Air at 2 kPa below the room's pressure passes from a floating roller head up into a lift-out dust bin. Design the seal between them, 100,000 a year.

Datum: the end face of the head's throat, heights toward the bin. The throat's end is a slot 9.4 x 71.4 mm with 3 mm corners, 13 x 75 mm outside. Round it lies a fixed chassis rim, 1.2 mm thick, from 0 down to −1.2, with an opening of 23.8 x 85.8 mm; below the rim there is 1.3 mm more room all round. With the head up, its own curved roof lies under the gap ahead of the throat, at −4.8 mm by the rim and −6.3 mm by the throat. The bin's flat underside comes down to +2 mm, with an inlet of 12 x 74, and is set down and lifted daily.

The head turns about a pivot 63 mm ahead, so the throat sinks 4.4 mm and shifts 2 mm. Only the head's weight moves it, about 110 N mm about that pivot, and the seal must yield to less. Fluff and grit pass through.

The seal has to follow 4.4 mm of travel on almost no force, for years. That asks for very soft silicone, 30 Shore A, pressed and cured.

A plain stretched sleeve would hold the head up. Instead a wall 0.5 mm thick hangs in a U-shaped fold, 4.6 mm deep, between throat and rim. Its rounded bottom clears the head's roof by 0.7 mm, so it can't be much deeper. As the head sinks the fold rolls and hardly stretches. I estimate 73 N mm for the full travel; this needs testing.

At the throat a cuff lies on the end face and is bonded there. The collar beside it stays dry, so that it can roll off the wall. On the outside a flange above the chassis rim and a bead below it button the seal in like a grommet, without screws.

Toward the bin a thin lip flares outward and stands 0.5 mm higher than the bin's underside, so the bin bends it as it is set down. Lip and bead are undercuts, but at this softness they peel out of the mould.

The part in CadQuery (millimetres):

```python
"""Throat seal, drawn upside down: the throat's end face is at z = 32, the bin lies toward -z and the head's pivot toward -x."""

import cadquery as cq

MOUTH_Y = -7.5
THROAT, THROAT_R, THROAT_Z, BRIDGE_Z = (-24, -14, MOUTH_Y - 36, MOUTH_Y + 36), 3, 32, (32, 35)
SEAL_WALL, SEAL_COLLAR, SEAL_FOLD, SEAL_FLANGE, SEAL_PRESS = 0.5, 1.45, 6.8, 10.5, 0.5  # collar, fold and flange reach so far beyond THROAT, the bore's wide end; draft narrows the bore to 9.4 x 71.4 at the end face
SEAL_RIM, SEAL_BEAD = 1.2, 0.7  # the chassis rim, which starts at BRIDGE_Z[0], lies between the seal's flange and its bead
BIN_SHELF_Z = 30


def around_throat():
    """The throat's outline, from the middle of its +x side."""
    x0, x1, y0, y1 = THROAT
    r = THROAT_R
    return (
        cq.Workplane("XY")
        .moveTo(x1, MOUTH_Y)
        .lineTo(x1, y1 - r)
        .tangentArcPoint((-r, r))
        .lineTo(x0 + r, y1)
        .tangentArcPoint((-r, -r))
        .lineTo(x0, y0 + r)
        .tangentArcPoint((r, -r))
        .lineTo(x1 - r, y0)
        .tangentArcPoint((r, r))
        .close()
    )


SIDE = cq.Plane.named("XZ", origin=(THROAT[1], MOUTH_Y, 0))  # sketches in x and z, with x counted outward from the throat's side

t, inner, outer, seat, tip = SEAL_WALL, SEAL_COLLAR, SEAL_FOLD, BRIDGE_Z[0], BIN_SHELF_Z - SEAL_PRESS
crest, bend = seat + 4.6, (outer - inner) / 2 - 0.1
profile = (
    cq.Workplane(SIDE)
    .moveTo(inner, THROAT_Z)
    .lineTo(inner, crest - bend)
    .tangentArcPoint((bend, bend))
    .lineTo(outer - bend, crest)
    .tangentArcPoint((bend, -bend))
    .lineTo(outer, seat)
    .lineTo(SEAL_FLANGE, seat)
    .lineTo(SEAL_FLANGE, seat - 1)
    .lineTo(outer + 0.4, seat - 1)
    .lineTo(outer + 1.8, tip + 0.35)
    .lineTo(outer + 1.1, tip)
    .lineTo(outer - t, seat - 1)
    .lineTo(outer - t, crest - bend)
    .tangentArcPoint((t - bend, bend - t))
    .lineTo(inner + bend, crest - t)
    .tangentArcPoint((t - bend, t - bend))
    # a cuff on the throat's end face
    .lineTo(inner + t, THROAT_Z - t)
    .lineTo(0, THROAT_Z - t)
    .lineTo(0, THROAT_Z)
    .close()
)
under = seat + SEAL_RIM + 0.05
bead = (
    cq.Workplane(SIDE)
    .polyline([(outer - t / 2, under), (outer + SEAL_BEAD, under), (outer + SEAL_BEAD, under + 0.55), (outer - t / 2, under + 1.5)])
    .close()
)

path = around_throat()
result = profile.sweep(path, transition="transformed").union(bead.sweep(path, transition="transformed"))
```
